Thirty-two magnet rods must go down together into plastic sleeves. Design the frame that holds them, for 600 machines a year.

Datum: centre line, middle of the rows, underside.
- Rods stand in lines at ±39 and ±93, eight in each at 9 pitch. Each is 3.5 across with an M2.5 threaded end 5.5 long, slotted for a screwdriver, and a shoulder that seats on the underside. A single rod must be replaceable.
- Sleeve bores narrow to 4.1 near the tip, so rods may stray by 0.3 at most.
- Lift plate at the rear, its face 62 behind: M3 screws at ±54, 2.5 dowels at ±44, all 3 up.
- Shipping screw: M3, at -76, 3 up.
- Above, the room ends 31 up.

If the rods hit something, the drive stalls at 115 N.

Straying by only 0.3 mm over long rods calls for threads at true pitch and square to the plate, so all 32 holes are made in a jig in one milled plate of 6061.

The thickness is 6: it takes the whole 5.5 mm thread, and the slotted end stays just below the top, where a screwdriver reaches it through the open hole.

The plate is 196 wide, 5 beyond the outer lines. Three windows lighten it and leave beams of 13.5 and 17. At their rear ends a stall along the front row bends them by 115 x 86.5 / 366 = 27 MPa.

The rear bar is 7 deep for the screws. One dowel hole is round and the other a 4.5 mm slot, so the frame returns to place without binding. The joint is weaker than the plate: with 3 mm of lever, each M3 screw takes 115 x 93.5 / (2 x 3) = 1.8 kN.

The model, in FreeCAD:

```python
"""Rod frame."""

import FreeCAD as App
import Part
from FreeCAD import Vector

PY = Vector(0, 1, 0)
PZ = Vector(0, 0, 1)
CLEAR3 = 3.4
WELL = 9
NEST_X = 66
ROWS = [WELL * (k - 3.5) for k in range(8)]
ROD_X = [side * NEST_X + k * 3 * WELL for side in (-1, 1) for k in (-1, 1)]
ROD_FRAME_T = 6
ROD_FRAME_W = 196
FRAME_FRONT, FRAME_BACK, FRAME_BAR, FRAME_SCREW_X = -46, 62, 7, 54
WINDOWS = [(-NEST_X, 37), (0, 61), (NEST_X, 37)]
DOWEL_D, DOWEL_L, DOWEL_X, TRANSIT_X = 2.5, 8, 44, -76
DOWEL_DEPTH, DOWEL_SLOT = DOWEL_L / 2 + 1.5, DOWEL_D + 2
LIFT_DROP = 20
FRAME_SCREW_Z = -17
ROD_SCREW_Z = LIFT_DROP + FRAME_SCREW_Z

ROD_SEATS = [(x, y) for x in ROD_X for y in ROWS]


def drill(points, way, d, depth):
    """Cylinders that go in from points, against way, as a screw's shank does from its head."""
    return [Part.makeCylinder(d / 2, depth, Vector(*point), -way) for point in points]


def rounded_plate(x, y, width, length, t, r):
    """A plate centred on x, with its front at y and its upright edges rounded."""
    box = Part.makeBox(width, length, t, Vector(x - width / 2, y, 0))
    return box.makeFillet(r, [e for e in box.Edges if e.BoundBox.ZLength > t / 2])


def dowel_slot(x, y, z):
    """A slot along x that goes in from y toward the front."""
    r = DOWEL_D / 2
    h = DOWEL_SLOT / 2 - r
    a, b = Vector(x - h, y, z - r), Vector(x + h, y, z - r)
    c, d = Vector(x + h, y, z + r), Vector(x - h, y, z + r)
    wire = Part.Wire([
        Part.LineSegment(a, b).toShape(),
        Part.Arc(b, Vector(x + h + r, y, z), c).toShape(),
        Part.LineSegment(c, d).toShape(),
        Part.Arc(d, Vector(x - h - r, y, z), a).toShape(),
    ])
    return Part.Face(wire).extrude(PY * -DOWEL_DEPTH)


def frame_blank(width, t, screw_z):
    """A plate with three windows, dowelled and screwed to its lift plate from inside the outer two."""
    plate = rounded_plate(0, FRAME_FRONT, width, FRAME_BACK - FRAME_FRONT, t, 1)
    plate = plate.cut([
        rounded_plate(x, FRAME_FRONT + 4, w, FRAME_BACK - FRAME_BAR - FRAME_FRONT - 4, t, 3.2)
        for x, w in WINDOWS
    ])
    holes = drill([(x, FRAME_BACK, screw_z) for x in (-FRAME_SCREW_X, FRAME_SCREW_X)], PY, CLEAR3, FRAME_BAR)
    holes += drill([(-DOWEL_X, FRAME_BACK, screw_z)], PY, DOWEL_D, DOWEL_DEPTH)
    holes.append(dowel_slot(DOWEL_X, FRAME_BACK, screw_z))     # the second dowel only levels the frame
    holes += drill([(TRANSIT_X, FRAME_BACK, screw_z)], PY, 3, FRAME_BAR)
    return plate.cut(holes)


frame = frame_blank(ROD_FRAME_W, ROD_FRAME_T, ROD_SCREW_Z)
frame = frame.cut(drill([(x, y, ROD_FRAME_T) for x, y in ROD_SEATS], PZ, 2.5, ROD_FRAME_T))

result = frame
Part.show(result)
```
